With this knob on the forearm a patient turns the brace's help up or down, using the other hand and often without looking. Heights count from the seat of a foam ring under it.
- The foam ring, 26.6 x 31 mm, pushes up from below and is 1.7 mm high when squeezed.
- A split clamp ring holds the knob down: room of 31.5 mm diameter up to +2.7, then a lip with a 29.4 mm bore up to +4.0.
- The base's opening is 26.6 mm. In it lies a circuit board with its upper face at -1.8; two screw heads at 9.5 mm radius, 4.2 mm across, reach 0.
- An angle chip at the board's centre reads a disc magnet, 6 x 2.5 mm, which the knob carries about 2.8 mm above the board.
- Endless rotation; sweat and wiping. Ten a year.

The knob is round, handled all day and made ten times a year, so it is turned from 6061-T6. Aluminium also leaves the magnet's field alone.

The 29 mm cap stands 2.4 mm above the clamp ring, enough for a fingertip. Its rim has 36 flutes, 0.3 mm deep, milled last. Below, a flange of 31 mm and 1 mm thickness is caught under the ring's lip with 0.8 mm of overlap, and rests on the foam.

A 26.2 mm spigot reaches into the base's opening and keeps the knob central. It is hollowed to 23.8 mm, up to +1.0, so that it passes over the screw heads. The magnet is bonded into a 6.05 mm pocket in the middle of that hollow, with 2.9 mm of metal left above it. The hidden side is turned first, then the cap.

The model, in FreeCAD:

```python
"""Dial. A jog wheel: a turn to the right gives more assistance, a turn to the left less, and the pack's display shows how much. The count stays at its ends if the wheel is turned on.
The foam ring's seat, from which the brief counts heights, lies at z = 8.8 here; the cap points up."""

import math
import FreeCAD as App
import Part
from FreeCAD import Vector

LEAD_IN = 0.3
MAGNET_D, MAGNET_H = 6, 2.5
DIAL_D, Z_DIAL = 29, 15.2
FLUTES, FLUTE_D, FLUTE_DEPTH = 36, 2, 0.3
RING_TO = 12.8
RING_LIP = 1.3
DIAL_FLANGE_D = 31
Z_DIAL_SEAT = 8.8
DIAL_SEAL_H = 1.7
DIAL_SPIGOT_D, DIAL_POCKET_D, Z_DIAL_END, Z_DIAL_MAGNET = 26.2, 23.8, 8, 9.8
Z_DIAL_SEAL, Z_DIAL_LIP = Z_DIAL_SEAT + DIAL_SEAL_H, RING_TO - RING_LIP


def polar(radius, angle):
    return radius * math.cos(math.radians(angle)), radius * math.sin(math.radians(angle))


def bolt_circle(diameter, count, first=0):
    return [polar(diameter / 2, first + 360 * k / count) for k in range(count)]


def turned(*corners):
    """A solid of revolution about z, from the corners (diameter, z) of its section."""
    points = [Vector(d / 2, 0, z) for d, z in corners]
    section = Part.Face(Part.makePolygon(points + points[:1]))
    return section.revolve(Vector(0, 0, 0), Vector(0, 0, 1), 360)


FLUTE_CENTRES = bolt_circle(DIAL_D + FLUTE_D - 2 * FLUTE_DEPTH, FLUTES)

dial = turned((0, Z_DIAL), (DIAL_D - 2 * LEAD_IN, Z_DIAL), (DIAL_D, Z_DIAL - LEAD_IN), (DIAL_D, Z_DIAL_LIP), (DIAL_FLANGE_D, Z_DIAL_LIP), (DIAL_FLANGE_D, Z_DIAL_SEAL), (DIAL_SPIGOT_D, Z_DIAL_SEAL),
              (DIAL_SPIGOT_D, Z_DIAL_END + LEAD_IN), (DIAL_SPIGOT_D - 2 * LEAD_IN, Z_DIAL_END), (DIAL_POCKET_D, Z_DIAL_END), (DIAL_POCKET_D, Z_DIAL_MAGNET), (MAGNET_D + 0.05, Z_DIAL_MAGNET),
              (MAGNET_D + 0.05, Z_DIAL_MAGNET + MAGNET_H), (0, Z_DIAL_MAGNET + MAGNET_H))
dial = dial.cut([Part.makeCylinder(FLUTE_D / 2, Z_DIAL - RING_TO, Vector(x, y, RING_TO)) for x, y in FLUTE_CENTRES])

result = dial
Part.show(result)
```
